The tool hub of a gantry robot doesn't fit the ram's flange directly. A piece between them joins the two screw circles and keeps both on one axis.

Angles from x, sizes in mm:

- Flange above: flat, with a 100 H7 bore. Twelve M20 screws from below on a 300 circle, first at 15 degrees. A 12 dowel at x = -75 goes 12 into the flange.
- Hub below: 248 diameter, with a centring seat of 160, 10 deep. Eight M16 screws on a 205 circle, first at 22.5 degrees, go in from above; heads 24 wide and 16 high. A 12 dowel at x = 102.5 sets its angle.
- Sleeves of 34 diameter stand under the M20 heads.
- A cable and a hose, 12 and 10 thick, pass the middle.
- Load: 690 kg at 1 m/s².
- Twelve a year.

Both neighbours centre on round seats, so the part is a turned disc of C45 with a spigot on each face. They are 8 mm high and 0.15 mm smaller than their seats, so they go in by hand; the dowels then fix the angle.

The hub's screws go in from above, where the flange lies flat. Their heads therefore sink into counterbores 26 mm wide and 17 mm deep. With 30 mm of thickness, 13 mm stays under each head. The load of 7.5 kN acts 47.5 mm inside the outer screws and bends the disc by only about 5 MPa.

The 340 mm diameter covers the sleeves with 3 mm to spare. A 70 mm bore passes cable and hose. The hole for the upper dowel is blind and 0.02 mm tight, so the pin can't drop out.

Screw holes are drilled in a jig, and the disc is blackened.

CAD program (CadQuery, mm):

```python
"""Adapter disc."""

import cadquery as cq

DOWEL_GRIP = 0.02  # a hole that keeps a dowel is reamed so much under size
FLANGE_BORE = 100
DISC_D, DISC_T, DISC_BORE, SPIGOT_H, DISC_PCD = 340, 30, 70, 8, 300
HUB_SEAT = 160
HUB_PCD = 205
DISC_PLAY = 0.15
HUB_SINKS = (26, 17)

HUB_DOWEL, DISC_DOWEL = [(HUB_PCD / 2, 0)], [(-75, 0)]

# disc with a spigot on each side
body = (
    cq.Workplane("XY")
    .circle(DISC_D / 2)
    .extrude(DISC_T)
    .edges("%CIRCLE")
    .chamfer(1)
    .faces(">Z")
    .workplane()
    .circle((FLANGE_BORE - DISC_PLAY) / 2)
    .extrude(SPIGOT_H)
    .faces("<Z")
    .workplane()
    .circle((HUB_SEAT - DISC_PLAY) / 2)
    .extrude(SPIGOT_H)
    .edges("<Z or >Z")
    .chamfer(1)
)

# centre bore, then the bolt and dowel holes from the disc's upper face
result = (
    body.faces(">Z")
    .workplane()
    .hole(DISC_BORE)
    .copyWorkplane(cq.Workplane("XY", origin=(0, 0, DISC_T)))
    .polarArray(DISC_PCD / 2, 15, 360, 12)
    .hole(22)
    .polarArray(HUB_PCD / 2, 22.5, 360, 8)
    .cboreHole(17.5, HUB_SINKS[0], HUB_SINKS[1])
    .pushPoints(DISC_DOWEL)
    .hole(12 - DOWEL_GRIP, 14)
    .pushPoints(HUB_DOWEL)
    .hole(12)
)
```
